By turning this sleeve through 90°, the user flattens a lance's foam jet. Zero is the barrel's front end, forward positive. The barrel is 26.6 mm across there and grows by 0.021 mm per mm rearward. It has a 23 x 2 mm O-ring on a 23.7 mm land at its end, a groove 3.6 mm wide at -29 that runs from the right side (seen from behind) up to the top with its floor 12 mm from the axis, a rib on the right, 6 mm wide and 30.3 mm across, that ends at -41, and an air hole from -59.5 rearward that must stay open. Two spring blades, left and right, end at +37.5 in tongues 4 mm wide, 10.2 mm from the axis when free; they must be pressed in to 6 mm and shielded from knocks. The rinse guard passes 52 mm above the axis. Hands apply 5 N·m, or 100 N at the front. We need 20,000 a year.

Acetal slides well on the barrel and the steel tongues without grease. A bore with 0.2 mm a side runs on the barrel, and at its front it squeezes the O-ring, whose friction holds the setting.

The tongues enter a 21 mm round funnel that narrows to an oval cam with half axes of 9.5 and 6 mm. With the long axis across, the blades stand open; a quarter turn presses them together.

A recess in the bore meets the barrel's rib at both ends of the turn. At 5 N·m the rib pushes with 342 N on 16 x 1.09 mm, or 20 MPa. A 3 mm cross pin hole, tangent to the barrel, takes the pin that runs in the groove.

The sleeve is 108 mm long, and its rear end stops 2.5 mm short of the air hole. The flared head, with a 3.2 mm wall, reaches 13.5 mm past the tongues and gives a grip 51 mm high. Its rim has little margin if all the torque lands on one point, so that needs a test.

The part in CadQuery (millimetres):

```python
"""Fan sleeve, drawn with the blades open: z runs forward from its rear end, 57 mm behind the barrel's front end; x is up, y to the right.

Names in _X are places along the lance, forward negative, with the barrel's front end at -129.
"""

import math
import cadquery as cq

DRAFT = 0.6
TAPER = 2 * math.tan(math.radians(DRAFT))  # change of a moulded diameter along 1 mm
PIN_D = 3
COLLAR_X = -51
COLLAR_L = 8
BARREL_D = 28
SLEEVE_D, SLEEVE_X, SLEEVE_L = 33.2, -72, 108
SLEEVE_PIN_X = -100
SLEEVE_PIN_Y = 13.6
HEAD_L, HEAD_WALL, SHOULDER_RUN, HEAD_CORNER_R = 51, 3.2, 5, 7
HEAD_ROOT, HEAD_SHOULDER, HEAD_MOUTH = (16, 16.2, 11.8, 12), (20, 22.8, 12.5, 20), (21.7, 25.7, 13, 24.5)
BARREL_L = 78
FAN_TURN, CAM_LONG, CAM_SHORT, CAM_X, CAM_L, INNER_BORE, WEB_T = 90, 9.5, 6, -166.5, 3, 21, 2.4  # the cam shuts the blades from 7.3 to 1.4
STOP_D, STOP_W, STOP_L = 30.3, 6, 16  # the barrel's rib, which stops the sleeve
SLEEVE_WEB, CAM_Z = SLEEVE_X - COLLAR_X + BARREL_L + 0.2, SLEEVE_X - CAM_X - CAM_L / 2


def revolved(points, plane="XZ", angle=360):
    """A round piece, from the (diameter, z) points of its half section."""
    return (
        cq.Workplane(plane)
        .polyline([(d / 2, z) for d, z in points])
        .close()
        .revolve(angle, (0, 0, 0), (0, 1, 0))
    )


def barrel_d(x):
    return BARREL_D - (COLLAR_X - COLLAR_L - x) * TAPER


def stop_outline(d, start, end):
    """The side view of the stop rib or of its recess; z counts from the sleeve's rear end, where the diameter is d."""
    return [(BARREL_D - 2, start), (d - start * TAPER, start), (d - end * TAPER, end), (BARREL_D - 2, end)]


def stop_rib(d, start, end):
    """A drafted strip of the revolved stop outline, on the +Y side."""
    wide, narrow = [STOP_W / 2 - z * math.tan(math.radians(1)) for z in (start, end)]
    strip = (
        cq.Workplane("XZ")
        .polyline([(-wide, start), (wide, start), (narrow, end), (-narrow, end)])
        .close()
        .extrude(-d)
    )
    return revolved(stop_outline(d, start, end)).intersect(strip)


def head_section(run, wall):
    """A section of the sleeve's head, run from its root: bulging sides, a nearly flat top and bottom, round corners."""
    swell = 1 - math.exp(-run / SHOULDER_RUN)
    width, height, y, x = [a + (b - a) * swell + (c - b) * run / HEAD_L for a, b, c in zip(HEAD_ROOT, HEAD_SHOULDER, HEAD_MOUTH)]
    x, y = x - 0.85 * wall, y - 0.65 * wall
    outline = (
        cq.Workplane("XY", origin=(0, 0, SLEEVE_L - HEAD_L + run))
        .moveTo(x, -y)
        .threePointArc((height - wall, 0), (x, y))
        .threePointArc((0, width - wall), (-x, y))
        .threePointArc((wall - height, 0), (-x, -y))
        .threePointArc((0, wall - width), (x, -y))
        .close()
    )
    face = cq.Face.makeFromWires(outline.val())
    return face.fillet2D(HEAD_CORNER_R - wall, face.Vertices()).outerWire()


def head(wall=0):
    """The sleeve's head, or what lies that far inside it."""
    return cq.Workplane(obj=cq.Solid.makeLoft([head_section(HEAD_L * n / 14, wall) for n in range(15)]))


def funnel(wall=0, length=0):
    """The bore that leads the blades' tongues from a circle into the oval cam, or what lies that far outside it."""
    across = cq.Plane(origin=(0, 0, SLEEVE_WEB), xDir=(0, 1, 0), normal=(0, 0, 1))
    return (
        cq.Workplane(across)
        .circle(INNER_BORE / 2 + wall)
        .workplane(offset=CAM_Z + length - SLEEVE_WEB)
        .ellipse(CAM_LONG + wall, CAM_SHORT + wall)
        .loft()
    )


bore, floor = barrel_d(SLEEVE_X) + 0.4, SLEEVE_WEB + WEB_T
end = floor + 3
sleeve = head().union(
    revolved([(0, 0), (SLEEVE_D - 1.6, 0), (SLEEVE_D, 0.8), (SLEEVE_D + end * TAPER, end), (0, end)])
)
above_floor = cq.Workplane("XY", origin=(0, 0, floor)).rect(60, 60).extrude(HEAD_L)
sleeve = sleeve.cut(head(HEAD_WALL).intersect(above_floor))

# Bore for the barrel, and the inner tube that ends in the cam
cam = cq.Workplane("XY", origin=(0, 0, CAM_Z)).ellipse(CAM_LONG, CAM_SHORT, rotation_angle=90).extrude(CAM_L)
sleeve = (
    sleeve.union(funnel(WEB_T, CAM_L))
    .cut(revolved([(0, 0), (bore, 0), (bore - SLEEVE_WEB * TAPER, SLEEVE_WEB), (0, SLEEVE_WEB)]))
    .cut(funnel())
    .cut(cam)
)

# The recess whose ends meet the barrel's rib
recess = STOP_D + 0.3, 0, STOP_L + 0.8
rib = stop_rib(*recess)
sleeve = (
    sleeve.cut(revolved(stop_outline(*recess), "YZ", FAN_TURN))
    .cut(rib)
    .cut(rib.rotate((0, 0, 0), (0, 0, 1), FAN_TURN))
)

pin = (
    cq.Workplane("YZ")
    .center(SLEEVE_PIN_Y, SLEEVE_X - SLEEVE_PIN_X)
    .circle(PIN_D / 2)
    .extrude(SLEEVE_D / 2, both=True)
)
result = sleeve.cut(pin)
```
